The case of a small brushless motor holds the wound stator and the front rotor bearing, and bolts to a gearhead. Three motors drive a robotic hand: 30 cases a year.

Zero is the gearhead's rear face; positions run rearward.
- Gearhead: 20.4 mm bore, free for 1 mm ahead of zero; four M2 threads on an 18 mm square.
- Front bearing: 10 mm outside, flange 11.6 x 0.8 mm, seated at 2.5 mm from behind.
- Stator: electrical steel, 18.95 mm outside, from 5 to 23 mm, bonded in. Windings 17.5 mm across stand out 2.1 mm at each end.
- End shield: 18.97 mm spigot from 27 to 31 mm, where its collar closes the case. It has M1.6 threads at 28.8 mm, at 50° and 230°.
- Power lead: centred at 29 mm and 270°, in a gland with a 3.9 mm waist, 1.4 mm long between its flanges. It is soldered on first and laid in afterwards.
- Next motor: 22 mm away.

The lead may be pulled with 30 N. Peak torque is 0.13 Nm.

Bearing, stator and gearhead must be concentric, so the case is turned, with its bearing seat and pilots true to one axis. I choose free-cutting steel. It expands like the stator's steel, so the bond isn't strained as the motor warms, and it cuts cleanly in a thin wall. It is blackened.

The tube is 21 mm outside and 19 mm inside. Its 1 mm wall fits between the gland's flanges. At 5 mm the bore steps down to 18 mm, a stop for the stator that still clears the windings. The 10 mm bearing seat follows. In front, a 20.37 mm spigot, 1 mm long, centres the case in the gearhead.

The flange is 4 mm thick and 21.9 mm across flats, to clear the next motor. Its four screw heads are sunk 2 mm into the corners.

At the open end, a 4 mm slot runs out to the rim, so the soldered lead can be laid in sideways. Two countersunk holes take the end shield's screws.

The model, in CadQuery:

```python
"""Motor case. The gearhead's rear face, the brief's zero, is at z = -20, and rearward is -z: a position p lies at z = -20 - p. Angles run from +x toward +y."""

import math
import cadquery as cq

SLIP = 0.03
LEAD_IN = 0.3
END_PLAY = 0.1
CLEAR = {1.6: 1.8, 2: 2.2, 2.5: 2.7, 3: 3.2}
FLAT_HEAD = {1.6: (3, 0.96), 2: (3.8, 1.2), 3: (5.5, 1.65)}     # ISO 7046: across, high
SMALL_HEAD = {2: (3, 2, 1.3), 2.5: (3.8, 2.5, 1.5)}             # small-head cap screws: across, high, key
HEAD_BORE = {d: round(head[0] + 0.1, 1) for d, head in SMALL_HEAD.items()}
ROTOR_BEARING = (5, 10, 4, 11.6, 0.8, 6.6)      # MF105ZZ
SEAT_D = ROTOR_BEARING[1]
SQUARE, CORNER_D, HOUSING_L = 22, 29.6, 20
FLATS = SQUARE - END_PLAY                                       # leaves 0.1 between this flange and the next motor's
TIE_SQUARE = 18
RING_D = 20.4
SPIGOT_L = 1
THRUST_Z = -HOUSING_L + SPIGOT_L
MOTOR_D = 21
MOTOR_FLANGE_T = 4
FLANGE_Z = -HOUSING_L - MOTOR_FLANGE_T
CASE_END, CASE_FLOOR_Z, WINDING_ROOM_D = -51, -22.5, 18
STATOR_D = 19
STACK_Z = -25
SHIELD_SCREW_Z, SHIELD_SCREW_ANGLES = -48.8, (50, 230)
CAP_SCREW_R = 10.35
LEAD_SLOT_W = 4


def broken(points):
    """Corners (a, b) of an outline; a third number chamfers that corner."""
    out = []
    for k, p in enumerate(points):
        if len(p) == 2:
            out.append(p)
            continue
        for q in (points[k - 1], points[(k + 1) % len(points)]):
            share = p[2] / math.dist(p[:2], q[:2])
            out.append((p[0] + (q[0] - p[0]) * share, p[1] + (q[1] - p[1]) * share))
    return out


def half_section(points):
    """The sketch of a turned piece, from corners (diameter, z, chamfer)."""
    return cq.Workplane("XZ").polyline(broken([(p[0] / 2, *p[1:]) for p in points])).close()


CASE = [(RING_D - SLIP, THRUST_Z, LEAD_IN), (RING_D - SLIP, -HOUSING_L), (CORNER_D, -HOUSING_L), (CORNER_D, FLANGE_Z), (MOTOR_D, FLANGE_Z), (MOTOR_D, CASE_END),
        (STATOR_D, CASE_END, LEAD_IN), (STATOR_D, STACK_Z), (WINDING_ROOM_D, STACK_Z), (WINDING_ROOM_D, CASE_FLOOR_Z), (SEAT_D, CASE_FLOOR_Z), (SEAT_D, THRUST_Z)]


def shield_screw(angle):
    """The room for a countersunk screw, its head clear out through the case wall."""
    hole_r, head_r = CLEAR[1.6] / 2, FLAT_HEAD[1.6][0] / 2
    return (
        cq.Workplane("XY", origin=(0, 0, SHIELD_SCREW_Z))
        .polyline([
            (CAP_SCREW_R - 2, 0),
            (CAP_SCREW_R - 2, hole_r),
            (CAP_SCREW_R - (head_r - hole_r), hole_r),
            (CAP_SCREW_R, head_r),
            (CAP_SCREW_R + 2, head_r),
            (CAP_SCREW_R + 2, 0),
        ])
        .close()
        .revolve(360, (0, 0), (1, 0))
        .rotate((0, 0, 0), (0, 0, 1), angle)
    )


# The lead's slot is open at the case's rear end
lead_slot = (
    cq.Workplane("XZ", origin=(0, -MOTOR_D / 2, 0))
    .center(0, CASE_END)
    .slot2D(2 * LEAD_SLOT_W, LEAD_SLOT_W, 90)
    .extrude(2, both=True)
)

flange_rear = cq.Workplane(cq.Plane(origin=(0, 0, FLANGE_Z), xDir=(1, 0, 0), normal=(0, 0, -1)))

case = (
    half_section(CASE)
    .revolve(360, (0, 0), (0, 1))
    .intersect(cq.Workplane("XY").box(FLATS, FLATS, -3 * CASE_END))
    .copyWorkplane(flange_rear)
    .rarray(TIE_SQUARE, TIE_SQUARE, 2, 2)
    .cboreHole(CLEAR[2], HEAD_BORE[2], SMALL_HEAD[2][1])
)
for angle in SHIELD_SCREW_ANGLES:
    case = case.cut(shield_screw(angle))
case = case.cut(lead_slot)

result = case
```
